This plate carries one wheel drive of a toy-sized robot car and ties its frame together. Measure from the axle on the plate's inner face, y to the tail, z up.

- Servo, from inside: case 22.6 x 12.2 centred at y = 5.3, z = 0; lugs flat on the plate, M2.5 threads at y = -8.7 and 19.3. It stalls at 0.13 N m.
- Floor plate: tabs 10 x 3 at y = 3.5 and 41, z = 7.8.
- Cross plates, 3 thick, with snap ends 10.5 wide: at (-13.5, 6.9), top leaning 18° to the tail, and at (44.5, 21.5), upright. Their barbs catch 3.3 mm from your inner face.
- Board clip, from outside: legs 7 x 5 over all, at (6.9, 27.7), leaning 15° to the tail.

The floor lies 16.5 mm from the axle and rises 7.6° toward the tail; clear it by 2 mm. We need 3,000 a year of this hand.

The barbs catch at 3.3 mm, so 3 mm sheet fits with 0.3 to spare. Laser-cut acrylic gives the outline, window and slots in one run, and the two servo holes are drilled afterwards.

The window is 23 x 12.6 mm, 0.2 clear all round the servo. At stall the screws take 0.13 N m / 28 mm = 4.6 N each, which is little for 3 mm acrylic, though only 1.15 mm remains between each 2.7 mm hole and the window.

The slots have 0.3 mm of play in length and width. The front tab's slot runs into the top of the window and forms a notch there. The clip's socket is 7.2 x 5.2 mm with rounded corners.

The outline is a chain of tangent arcs over a straight foot, about 76 x 55 mm, with no corner to start a crack. It keeps about 2.2 mm outside the front slot and clears the floor by 2.8 mm.

CAD program (CadQuery, mm):

```python
"""Left side plate, drawn flat: from the axle on the inner face, x runs to the tail, y up and z outward."""

import math
import cadquery as cq

SHEET = 3
SLOT_PLAY = 0.3
SLOT_W = SHEET + SLOT_PLAY
FOOT = (18.5, -11)  # rear end of the straight foot
RIM_ARCS = [(36, 98), (16, 75), (53, 46), (65, 36)]  # radius and sweep, from the foot over the back to the nose
WINDOW_L, WINDOW_W = 23, 12.6
LUG_HOLE = 2.7
FRONT_SLOT, FRONT_LEAN = (-13.5, 6.9), 18
BACK_SLOT = (44.5, 21.5)
BASE_Z = WINDOW_W / 2  # underside, just over the servos
TAB_L, TAB_YS = 10, (3.5, 41)
EAR_SLOT_Y = 0.2
SNAP_W = 10.5
CLIP_W = 5
CLIP_Y = 16
CLIP_WALL, CLIP_SLIT = 1.4, 1  # the peg is a hairpin spring behind the board
CLIP_BEAD = (0.9, 0.5)  # where the spring's bead begins, and its height
CLIP_PINCH = 0.3  # how far the board pushes each jaw back
SOCKET_PLAY, SOCKET_CORNER = 0.2, 0.3
CASE_X = -5.3
LUG_PITCH = 28
PCB = 1.6
BOARD_LEAN = 15  # toward the tail
HOLDER_Y, HOLDER = 26.2, (36, 52, 12.5)
SIN_LEAN, COS_LEAN = math.sin(math.radians(BOARD_LEAN)), math.cos(math.radians(BOARD_LEAN))
BOARD_Z = BASE_Z + SHEET + HOLDER[2] * SIN_LEAN - (HOLDER_Y - HOLDER[1] / 2) * COS_LEAN
BOARD_Y = EAR_SLOT_Y + (BOARD_Z - BASE_Z - SHEET / 2) * SIN_LEAN / COS_LEAN + PCB / 2 / COS_LEAN
CLIP_FRONT, CLIP_BACK = -PCB - CLIP_WALL, CLIP_BEAD[1] - CLIP_PINCH + 2 * CLIP_WALL + CLIP_SLIT  # its legs' outer faces, from the board's back
CLIP_AT = (BOARD_Y + CLIP_Y * SIN_LEAN + (CLIP_FRONT + CLIP_BACK) / 2 * COS_LEAN, BOARD_Z + CLIP_Y * COS_LEAN - (CLIP_FRONT + CLIP_BACK) / 2 * SIN_LEAN)
LUG_XS = (CASE_X - LUG_PITCH / 2, CASE_X + LUG_PITCH / 2)
WINDOW_Y, LUG_YS = -CASE_X, [-x for x in LUG_XS]


def polar(radius, degrees):
    return cq.Vector(radius * math.cos(math.radians(degrees)), radius * math.sin(math.radians(degrees)), 0)


def arc_points(at, heading, radius, sweep_angle):
    """Middle and end of a left-hand arc that leaves a point along a heading."""
    centre = at + polar(radius, heading + 90)
    return [centre + polar(radius, heading - 90 + turn) for turn in (sweep_angle / 2, sweep_angle)]


def side_outline():
    side = cq.Workplane("XY").moveTo(*FOOT)
    at, heading = cq.Vector(*FOOT, 0), 0
    for radius, sweep_angle in RIM_ARCS:
        middle, at = arc_points(at, heading, radius, sweep_angle)
        side = side.threePointArc(middle, at)
        heading += sweep_angle
    nose_r = (at.y - FOOT[1]) / (1 - math.cos(math.radians(heading)))
    return side.threePointArc(*arc_points(at, heading, nose_r, 360 - heading)).close()


def leaning_block(at, lean, length, width):
    return cq.Workplane("XY", origin=(*at, 0)).transformed(rotate=(0, 0, -lean)).rect(length, width).extrude(SHEET)


plate = side_outline().extrude(SHEET)
plate = plate.cut(leaning_block((WINDOW_Y, 0), 0, WINDOW_L, WINDOW_W))
for y in TAB_YS:
    plate = plate.cut(leaning_block((y, BASE_Z + SHEET / 2), 0, TAB_L + SLOT_PLAY, SLOT_W))
for at, lean in ((FRONT_SLOT, FRONT_LEAN), (BACK_SLOT, 0)):
    plate = plate.cut(leaning_block(at, lean, SLOT_W, SNAP_W + SLOT_PLAY))
socket = leaning_block(CLIP_AT, BOARD_LEAN, CLIP_BACK - CLIP_FRONT + SOCKET_PLAY, CLIP_W + SOCKET_PLAY)
plate = plate.cut(socket.edges("|Z").fillet(SOCKET_CORNER))
plate = (
    plate.faces(">Z")
    .workplane(origin=(0, 0, SHEET))
    .pushPoints([(y, 0) for y in LUG_YS])
    .hole(LUG_HOLE)
)

result = plate
```
